At the top of a guardrail post, a crank has to turn an M14 x 2 screw and also carry its pull of 2.7 kN; this hub joins the two. It bears down on a greased washer, 28 mm across with a 15 mm bore. The crank is an 11.1 mm round bar that wraps round the hub's side, with its centre line 8 mm above the washer, and brings 7.6 N m. A 5 mm spring pin, 22 mm long, at the same height, passes that torque to the screw and must come out for service; it is driven out through a 5 mm hole across the bar, at the middle of the wrap. It stands in the rain. Yearly quantity: 4,000.

Pull and torque get separate paths. The thread runs through the full 15 mm, more than the 12.8 mm of a standard M14 nut, so it carries the pull. The pin only keeps the hub from turning on the screw.

The 22.2 mm diameter is 7/8 inch S355 bar, which just covers the 22 mm pin. S355 also welds well, as the crank needs. The underside is faced, with both its edges broken by 0.5 mm, and leaves a ring from 15 to 21 mm on the washer: 2,700 / 177 = 15 MPa.

The top edge has a 3 mm cone. Facing, drilling, tapping and parting take one chucking. The pin hole crosses 8 mm up and is drilled with the screw in place, once the end play is set. Zinc plating follows the crank's weld.

The part in CadQuery (millimetres):

```python
"""Hub."""

import cadquery as cq

INCH = 25.4
EDGE = 0.5                  # broken edges and thread mouths
THREAD = 14
PIN_D = 5
HUB_D = 7 / 8 * INCH
HUB_H = 15
HUB_CONE = 3
CRANK_LIFT = 8              # over the hub's foot

hub = (
    cq.Workplane("XY")
    .circle(HUB_D / 2)
    .extrude(HUB_H)
    .faces(">Z")
    .edges()
    .chamfer(HUB_CONE)
    .faces(">Z")
    .workplane(origin=(0, 0, HUB_H))
    .hole(THREAD)
    .faces("<Z")
    .edges()
    .chamfer(EDGE)
)

pin = (
    cq.Workplane("XZ", origin=(0, 0, CRANK_LIFT))
    .circle(PIN_D / 2)
    .extrude(HUB_D, both=True)
)

result = hub.cut(pin)
```
